- Turns the trigger's pull into the lift of a lighter's valve stem.
- Datum: stem axis is z, zero at the handle's base; points are (x, z) in mm.
- Pivot: a fixed ø3 peg at (-6, 63), between bosses 4.8 mm apart.
- Stem: neck ø1.6 from z 60.6 to 64.55, under a ø2.5 head. Lift wanted: 1.2 mm. The spring resists with up to 9.5 N.
- Flame setting moves the stem up or down by up to 0.07 mm; the lever must never hold the valve open at rest.
- Trigger: a ramp 4 mm wide moves 4.5 mm toward the base. At rest its 45° face passes through (-3.8, 75.6), falling toward +x. From (-5.5, 77.3) upward it steepens to 24° off the stroke.
- The lever goes on the stem from the -x side.
- Butane vapour, -10 to 55 °C; 2,000,000 a year.

The push comes from above and the lift is needed beside the pivot, so the lever is an L. Its long arm puts an R1.1 tip at (-3.8, 74), touching the ramp at rest; its short arm reaches 6 mm to the stem.

The ramp turns it about 18°. The fork then rises 6 x sin 18° = 1.85 mm. I leave 0.65 mm of play under the stem's head, so the lift is 1.2 mm and the 0.07 mm of flame setting can't open the valve.

The fork's slot is 1.8 mm wide: it slides over the ø1.6 neck but catches the ø2.5 head. A rounded end, R0.9, keeps contact smooth as it turns.

Moulded acetal runs on the peg without grease and resists butane. The hub is ø5.6 with a ø3.3 bore, and the lever is 4.4 mm thick. Beside the hub the short arm, 1.5 mm high, sees 9.5 x 3.2 / (4.4 x 1.5²/6) = 18 MPa.

The part in CadQuery (millimetres):

```python
"""Gas lever."""

import math

import cadquery as cq

PLAY = 0.2
PEG_D = 3
SPIGOT_D = 1.6
LEVER = (-6, 63)
LEVER_TIP = (-3.8, 74)
TIP_R = 1.1
FORK_R = 0.9
HUB_R = 2.8
LEVER_HALF = 2.2


def link(a, b, width):
    """A round-ended bar between two points of the XZ plane."""
    dx, dz = b[0] - a[0], b[1] - a[1]
    return (
        cq.Workplane("XZ")
        .moveTo((a[0] + b[0]) / 2, (a[1] + b[1]) / 2)
        .slot2D(math.hypot(dx, dz) + width, width, math.degrees(math.atan2(dz, dx)))
        .extrude(LEVER_HALF, both=True)
    )


def fork_gap():
    gap = SPIGOT_D + PLAY
    return (
        cq.Workplane("XY", origin=(2, 0, LEVER[1]))
        .slot2D(5 + gap, gap)
        .extrude(2, both=True)
    )


part = link(LEVER, LEVER_TIP, 2).union(link(LEVER, (0, LEVER[1]), 1.5))
for at, radius in ((LEVER, HUB_R), (LEVER_TIP, TIP_R), ((0, LEVER[1]), FORK_R)):
    part = part.union(
        cq.Workplane("XZ").moveTo(*at).circle(radius).extrude(LEVER_HALF, both=True)
    )

peg_hole = (
    cq.Workplane("XZ")
    .moveTo(*LEVER)
    .circle((PEG_D + 0.3) / 2)
    .extrude(LEVER_HALF + 1, both=True)
)

result = part.cut(peg_hole).cut(fork_gap())
```
